A servo's top cover (30,000 a year) encloses greased gears, supports their shafts and mounts the servo in a 41 × 20.5 mm opening. From its joint's centre, z up: the deck's 1 mm lip measures 38.1 × 18.0 mm; 1.7 mm tapping screws at (±17.5, ±7.5) reach z 6.5; mounting holes, 4.5 mm on 48 × 10 mm with 2.6 mm end slots, have undersides at z 3.7. At x 10.3 come a 16.8 mm gear to z 8.5, a 6 × 10 × 2.5 mm bearing from z 11.8 (170 N), a 6 × 1 mm O-ring above it and a horn from z 16.7; 3 × 2 mm bushes start at z 10.4 (x -0.5, 160 N) and z 11.2 (x -9.5), above gears 13.2 mm across to z 11, dished for its bush, and 15.6 mm across to z 2.8. The output's 2 mm stop pin, at 6.1 mm radius from z 8.5 to 11.5, points to +x at neutral, swings 90° each way and then needs stopping against 225 N. A glued label, 0.5 mm thick and 14.8 mm wide, lies on the roof from x -12.2 to 3.6, hollowed to 7.7 mm radius about the output.

Bearing seat, bushes, stops and ears must keep their places relative to each other, so they are one moulding in PA6-GF30. Walls are 1.05 mm, thinning to 0.86 mm under the ears, and the roof is 1.2 mm, or 1.0 mm under the label and 0.8 mm where the bush at x -9.5 lies below it, with 0.6° of draft on the deep walls.

The bearing's pocket has 0.1 mm of room above the bearing, so the case screws never clamp the shaft. Over it a 7.7 mm room squeezes the O-ring by about 15%. The bushes sit in 4.8 mm bosses; a spine ties them to the bearing's boss, and a cross rib takes the more heavily loaded bush's force to the walls.

Two shoulders, solid out to the wall, meet the stop pin at 95°. A round seat 1.6 mm wide over 2 mm of pin brings 225 N down to 70 MPa. They bear a steady push, not a full-speed hit. The bearing pocket's lead-in is only 0.1 mm, as 0.3 mm would cut 0.19 mm in behind the shoulders' inner faces and catch the mould's core. It is enough: the shaft, already in its 6.2 mm hole, brings the bearing to within 0.15 mm, and the bearing's own edge gives another 0.1 mm.

The ears are 2.5 mm thick, each with a tapering rib. The screws cut their own thread in four corner bosses.

CAD program (build123d, mm):

```python
"""Gear cover. The joint is at z = 23 here, so heights are 23 more than in the brief."""

import math
from build123d import *

CASE_L, CASE_W, CASE_H = 40.3, 20.2, 37.2
CORNER_R = 1.3
COVER_Z = 23
DRAFT = 0.6  # degrees
BLEND_R = 0.2
LEAD_IN = 0.3
ROOT_R = 0.3  # inside corners of the mouldings
LIP_H = 1
SCREW_X, SCREW_Y = 17.5, 7.5
SCREW_PILOT_D = 1.45
SCREW_PLACES = [(sx * SCREW_X, sy * SCREW_Y) for sx in (-1, 1) for sy in (-1, 1)]
OUTPUT_X = 10.3
OUTPUT_SPAN, PIN_SPAN = 10.8, 9  # centre distances
CENTRE_X = OUTPUT_X - OUTPUT_SPAN
END_X = CENTRE_X - PIN_SPAN  # end pin, with the motor under it
STOP_ANGLE = 95
WHEEL_4 = (0.4, 40, 0.1, 16.8)
FLOAT = 0.1  # end play between neighbours on a pin
PRESS = 0.02
EDGE = 0.1
WHEEL_1_Z = 23.4
PINION_1_L = 2.8
WHEEL_2_Z = 24.6
HAT_H = 4.4
HAT_ROOF = 1.2
PINION_2_Z, PINION_2_L = WHEEL_2_Z + HAT_H - HAT_ROOF, 6.3
PINION_3_Z = WHEEL_1_Z + PINION_1_L + FLOAT
WHEEL_3_Z, WHEEL_3_T = 32, 2
DISH_DEPTH = 0.7
WEB_3 = WHEEL_3_T - DISH_DEPTH
PINION_3_L = WHEEL_3_Z + WEB_3 - PINION_3_Z
BUSH_D = 3
BUSH_L = 2
BUSH_BOSS_D = 4.8
CENTRE_BUSH_Z = PINION_3_Z + PINION_3_L + FLOAT
END_BUSH_Z = PINION_2_Z + PINION_2_L + FLOAT
OUTPUT_Z = 25.6
HUB_TOP = 9.2
UPPER_BEARING = (6, 10, 2.5)
END_FLOAT = 0.1  # over the upper bearing, so that the case screws never clamp the shaft
STOP_PIN_D = 2
STOP_PIN_R = 6.1
SEAL_ROOM_D = 7.7
SEAL_ROOM_H = 1.4
SEAL_MOUTH_D, SEAL_MOUTH_H = 8.2, 0.35
UPPER_BEARING_Z = OUTPUT_Z + HUB_TOP
SEAL_Z = UPPER_BEARING_Z + UPPER_BEARING[2]
SHOULDER_Z, SHOULDER_R, STEP_Z = 35, 0.3, 35.9
PLATEAU_R, PLATEAU_CHAMFER = 9.3, 0.7
STEP_X, STEP_R, SLOPE_FOOT_X, SLOPE_TOP_X = -19.3, 0.7, -15.4, -13.2
BOSS_D, BOSS_Z, CROWN_D, CROWN_Z = 13.6, 38.8, 10.1, 39.4
SHAFT_HOLE_D = 6.2
EAR_SPAN, EAR_W, EAR_Z, EAR_T, EAR_R = 53.4, 18.3, 26.7, 2.5, 1
MOUNT_X, MOUNT_Y, MOUNT_D, MOUNT_SLOT_W = 48, 10, 4.5, 2.6  # standard servo pattern 48 x 10
RIB_T, RIB_ROOT_H, RIB_TIP_H = 1.2, 2.2, 0.4
PARTING_FOOT_X, PARTING_TOP_X, PARTING_STEP = 17.7, 18.3, 0.15  # where the parting climbs to the ears
COVER_WALL, ROOF_T = 1.05, 1.2
SCREW_BOSS_R, SCREW_HOLE_TOP = 2, 33.4
BEARING_BOSS_D, SPINE_T, CROSS_RIB_Z = 12.4, 0.9, 34.4
STOP_T, STOP_Z, STOP_FROM_R, STOP_SEAT_DEPTH = 3.4, 31.8, 4, 0.4  # solid shoulders, each with a round seat for the stop pin
GEAR_GAP = 0.2
LABEL_X0 = -12.2
LABEL_X1 = 3.6
LABEL_W = 14.8
LABEL_R = 1
LABEL_HOLLOW_R = 7.7
LABEL_RECESS, LABEL_GAP = 0.2, 0.15
UP = (Align.CENTER, Align.CENTER, Align.MIN)


def level(z):
    return Plane.XY.offset(z)


def case_outline(z, inset=0.0, radius=CORNER_R):
    with BuildSketch(level(z)) as outline:
        RectangleRounded(CASE_L - 2 * inset, CASE_W - 2 * inset, radius)
    return outline.sketch


def discs(z, d, places):
    with BuildSketch(level(z)) as circles:
        with Locations(*places):
            Circle(d / 2)
    return circles.sketch


def corner_posts(z, post_r):
    """A post round each case screw, run out into its corner."""
    with BuildSketch(level(z)) as posts:
        with Locations(*[(x + math.copysign(post_r, x), y + math.copysign(post_r, y)) for x, y in SCREW_PLACES]):
            RectangleRounded(4 * post_r, 4 * post_r, post_r)
    return posts.sketch


def plateau_outline(z, front_x, radius, corner_r):
    """Square at the motor end, round about the output."""
    with BuildSketch(level(z)) as outline:
        with BuildLine():
            Polyline((OUTPUT_X, radius), (front_x, radius), (front_x, -radius), (OUTPUT_X, -radius))
            ThreePointArc((OUTPUT_X, -radius), (OUTPUT_X + radius, 0), (OUTPUT_X, radius))
        make_face()
        fillet(outline.vertices().group_by(Axis.X)[0], corner_r)
    return outline.sketch


def label_outline(z, grow=0.0):
    with BuildSketch(level(z)) as outline:
        with Locations(((LABEL_X0 + LABEL_X1) / 2, 0)):
            RectangleRounded(LABEL_X1 - LABEL_X0 + 2 * grow, LABEL_W + 2 * grow, LABEL_R + grow)
        with Locations((OUTPUT_X, 0)):
            Circle(LABEL_HOLLOW_R - grow, mode=Mode.SUBTRACT)
    return outline.sketch


def side_profile(*points):
    """A closed outline in the middle plane, as (x or radius, z)."""
    with BuildSketch(Plane.XZ) as profile:
        with BuildLine():
            Polyline(*points, close=True)
        make_face()
    return profile.sketch


def drafted(sketch, height):
    """Prisms on a level sketch, up or down by height, whose walls lean in by the draft."""
    prisms = []
    for face in sketch.faces():
        base = Plane(face.center(), z_dir=(0, 0, math.copysign(1, height)))
        with BuildPart() as prism:
            extrude(face, abs(height), dir=base.z_dir)
            draft(prism.faces().filter_by(Axis.Z, reverse=True), base, DRAFT)
        prisms.append(prism.part)
    return prisms


def ears():
    """Both ears, with open holes, a cove at the wall and a rib on each."""
    top, wall_x = EAR_Z + EAR_T, CASE_L / 2 - (EAR_Z + EAR_T - COVER_Z) * math.tan(math.radians(DRAFT))
    root_x, tip_x = CASE_L / 2 - LEAD_IN, EAR_SPAN / 2 - LEAD_IN
    with BuildPart() as pair:
        with BuildSketch(level(EAR_Z)):
            RectangleRounded(EAR_SPAN, EAR_W, EAR_R)
            with GridLocations(MOUNT_X, MOUNT_Y, 2, 2):
                Circle(MOUNT_D / 2, mode=Mode.SUBTRACT)
            with GridLocations(EAR_SPAN, MOUNT_Y, 2, 2):
                Rectangle(EAR_SPAN - MOUNT_X, MOUNT_SLOT_W, mode=Mode.SUBTRACT)
        extrude(amount=EAR_T)
        fillet(pair.edges().group_by(Axis.Z)[-1], BLEND_R)
        with BuildSketch(Plane.XZ):
            with Locations((0, top)):
                Rectangle(2 * (wall_x + BLEND_R), BLEND_R, align=(Align.CENTER, Align.MIN))
            with Locations((-wall_x - BLEND_R, top + BLEND_R), (wall_x + BLEND_R, top + BLEND_R)):
                Circle(BLEND_R, mode=Mode.SUBTRACT)
        extrude(amount=CASE_W / 2 - CORNER_R, both=True)
        for side in (-1, 1):
            with BuildPart() as rib:
                extrude(side_profile((side * root_x, top), (side * tip_x, top), (side * tip_x, top + RIB_TIP_H), (side * root_x, top + RIB_ROOT_H)), RIB_T / 2, both=True)
                fillet(rib.faces().sort_by(Axis.Z)[-1].edges(), BLEND_R)
    return pair.part


def cover_skin():
    """The gear cover's outside, solid."""
    plateau = plateau_outline(SHOULDER_Z, STEP_X, PLATEAU_R, STEP_R + PLATEAU_CHAMFER / 2)
    with BuildPart() as roof:
        # plateau, with a slope down to the step at the motor end
        extrude(plateau, CASE_H - SHOULDER_Z)
        chamfer(roof.edges().group_by(Axis.Z)[-1], PLATEAU_CHAMFER)
        extrude(side_profile((-CASE_L, SHOULDER_Z), (SLOPE_FOOT_X, SHOULDER_Z), (SLOPE_FOOT_X, STEP_Z), (SLOPE_TOP_X, CASE_H), (-CASE_L, CASE_H)), CASE_W, both=True, mode=Mode.SUBTRACT)
        with BuildPart() as step:
            extrude(plateau, STEP_Z - SHOULDER_Z)
            fillet(step.edges().group_by(Axis.Z)[-1], BLEND_R)
    with BuildPart() as skin:
        add(drafted(case_outline(COVER_Z), SHOULDER_Z - COVER_Z))
        fillet(skin.edges().group_by(Axis.Z)[-1], SHOULDER_R)
        add(roof.part)
        fillet(skin.faces().filter_by_position(Axis.Z, SHOULDER_Z - 0.01, SHOULDER_Z + 0.01)[0].inner_wires()[0].edges(), BLEND_R / 2)
        extrude(label_outline(CASE_H - LABEL_RECESS, LABEL_GAP), LABEL_RECESS, mode=Mode.SUBTRACT)
        # two-step boss round the output
        for d, foot, top in ((BOSS_D, CASE_H, BOSS_Z), (CROWN_D, BOSS_Z, CROWN_Z)):
            extrude(discs(foot, d, [(OUTPUT_X, 0)]), top - foot)
            fillet(skin.edges().group_by(Axis.Z)[-1], BLEND_R)
        # the walls under the ears lean the other way, as the core forms them
        for side in (-1, 1):
            extrude(under_ear(side), CASE_W, both=True, mode=Mode.SUBTRACT)
        add(drafted(case_outline(EAR_Z, PARTING_STEP, CORNER_R - PARTING_STEP), COVER_Z - EAR_Z))
        add(ears())
    return skin.part


def under_ear(side):
    return side_profile((side * PARTING_FOOT_X, COVER_Z), (side * EAR_SPAN, COVER_Z), (side * EAR_SPAN, EAR_Z), (side * PARTING_TOP_X, EAR_Z))


def stop_shoulder(side, top):
    """What the stop pin meets: solid from the upper bearing's way out to the wall."""
    with BuildSketch(Plane((OUTPUT_X, 0, top)).rotated((0, 0, side * STOP_ANGLE))) as plan:
        with Locations((STOP_FROM_R, side * (STOP_PIN_D / 2 + (STOP_T - STOP_SEAT_DEPTH) / 2))):
            Rectangle(CASE_W / 2 - STOP_FROM_R, STOP_T + STOP_SEAT_DEPTH, align=(Align.MIN, Align.CENTER))
        Circle(UPPER_BEARING[1] / 2 + EDGE, mode=Mode.SUBTRACT)
        with Locations((STOP_PIN_R, 0)):
            Circle(STOP_PIN_D / 2, mode=Mode.SUBTRACT)
    return drafted(plan.sketch, STOP_Z - top)


def cover_room():
    """The room for the gears under the cover, with the bosses and stops that stand in it."""
    boss_z, roof_z = COVER_Z + LIP_H, CASE_H - ROOF_T
    ceiling_z, inner_r = SHOULDER_Z - ROOF_T, PLATEAU_R - ROOF_T
    with BuildPart() as room:
        add(drafted(case_outline(COVER_Z, COVER_WALL, CORNER_R / 2), ceiling_z - COVER_Z))
        fillet(room.edges().group_by(Axis.Z)[-1], ROOT_R)
        add(drafted(corner_posts(ceiling_z, SCREW_BOSS_R), boss_z - ceiling_z), mode=Mode.SUBTRACT)
        add(drafted(discs(boss_z, WHEEL_4[3] + 2 * GEAR_GAP + EDGE, [(OUTPUT_X, 0)]), ceiling_z - boss_z))
        extrude(plateau_outline(ceiling_z, SCREW_BOSS_R - SCREW_X, inner_r, ROOF_T), STEP_Z - ROOF_T - ceiling_z)
        extrude(plateau_outline(ceiling_z, SLOPE_TOP_X - ROOF_T / 2, inner_r, ROOF_T), roof_z - ceiling_z)
        fillet(room.edges().group_by(Axis.Z)[-1], ROOT_R)
        # bosses for the two bushes and the bearing, tied by a spine
        extrude(discs(roof_z, BUSH_BOSS_D, [(END_X, 0)]), END_BUSH_Z + FLOAT - roof_z, mode=Mode.SUBTRACT)
        extrude(discs(roof_z, BUSH_BOSS_D, [(CENTRE_X, 0)]), CENTRE_BUSH_Z + FLOAT - roof_z, mode=Mode.SUBTRACT)
        extrude(discs(roof_z, BEARING_BOSS_D, [(OUTPUT_X, 0)]), UPPER_BEARING_Z - roof_z, mode=Mode.SUBTRACT)
        extrude(side_profile((END_X, UPPER_BEARING_Z), (OUTPUT_X, UPPER_BEARING_Z), (OUTPUT_X, roof_z), (END_X, roof_z)), SPINE_T / 2, both=True, mode=Mode.SUBTRACT)
        # a cross rib takes the centre pin's side load to the walls
        with Locations((CENTRE_X, 0, CROSS_RIB_Z)):
            Box(SPINE_T, CASE_W, roof_z - CROSS_RIB_Z, align=UP, mode=Mode.SUBTRACT)
        for side in (-1, 1):
            add(stop_shoulder(side, roof_z), mode=Mode.SUBTRACT)
    return room.part


pocket_r, pocket_top, seal_top = UPPER_BEARING[1] / 2, SEAL_Z + END_FLOAT, SEAL_Z + SEAL_ROOM_H
with BuildPart() as cover:
    add(cover_skin())
    add(cover_room(), mode=Mode.SUBTRACT)
    # bearing pocket (a push fit; its lead-in stays inside the stop shoulders, so that the core draws), seal room and shaft hole
    pocket = [(0, UPPER_BEARING_Z), (pocket_r + EDGE, UPPER_BEARING_Z), (pocket_r, UPPER_BEARING_Z + EDGE), (pocket_r, pocket_top), (SEAL_MOUTH_D / 2, pocket_top),
              (SEAL_ROOM_D / 2, pocket_top + SEAL_MOUTH_H), (SEAL_ROOM_D / 2, seal_top), (SHAFT_HOLE_D / 2, seal_top), (SHAFT_HOLE_D / 2, CROWN_Z), (0, CROWN_Z)]
    revolve(side_profile(*[(OUTPUT_X + r, z) for r, z in pocket]), Axis((OUTPUT_X, 0, 0), (0, 0, 1)), mode=Mode.SUBTRACT)
    for x, z in ((END_X, END_BUSH_Z), (CENTRE_X, CENTRE_BUSH_Z)):
        extrude(discs(z, BUSH_D - PRESS, [(x, 0)]), BUSH_L, mode=Mode.SUBTRACT)
    add(drafted(discs(COVER_Z + LIP_H, SCREW_PILOT_D, SCREW_PLACES), SCREW_HOLE_TOP - COVER_Z - LIP_H), mode=Mode.SUBTRACT)

result = cover.part
```
